Eight M6 cap screws clamp a robot's upper arm to the output of its shoulder reducer. Their heads would bear on a cast aluminium web, and I want something between them that keeps the pressure on the casting below 150 MPa.

The datum is the reducer's axis. The screws lie on a 42 mm circle, the first at 22.5° and the rest every 45°. Each is tightened to about 13 kN; the heads are 10 mm across. The joint passes 127 N·m at its peak. The web is 8 mm thick and has a machined round seat, 53 mm across, on the head side. The screws are 20 mm long, and at least 9 mm must stay in the reducer's thread. Nothing has to pass through the middle. It sits inside a closed, dry arm. We build 1,500 arms a year with one in each.

A bare screw head bears on 44 mm² round its hole: 13,000 / 44 = 295 MPa, twice what the casting may take. A steel plate under all eight heads cures that, and one disc is easier to place than eight washers.

I make it 2 mm thick. If the load spreads at 45°, each screw presses on about 110 mm², or 120 MPa. The grip is then 8 + 2 = 10 mm, which leaves 10 mm of screw in the thread.

The disc is 52.6 mm across, so it drops into its seat with 0.2 mm all round and still carries the full width of every head. The holes are 6.6 mm. They need no closer fit, because friction carries the torque: 127 N·m at 21 mm radius is 6 kN, against 8 × 13 × 0.15 = 15.6 kN.

It is a flat profile, so it is laser cut from S235 and zinc plated, with no machining.

The part in CadQuery (millimetres):

```python
"""J2 clamp disc. Spreads the output screws' load over the cast web."""

import cadquery as cq

CLEARANCE = {3: 3.4, 4: 4.5, 5: 5.5, 6: 6.6, 8: 9, 10: 11}
CLAMP_DISCS = {"J2": 52.6, "J3": 44, "J4": 49.4}
CLAMP_SHEET = 2

axis = "J2"

out_pcd, out_m, out_n = 42, 6, 8

disc = (
    cq.Workplane("XY")
    .circle(CLAMP_DISCS[axis] / 2)
    .polarArray(out_pcd / 2, 180 / out_n, 360, out_n)
    .circle(CLEARANCE[out_m] / 2)
    .extrude(CLAMP_SHEET)
)

result = disc
```
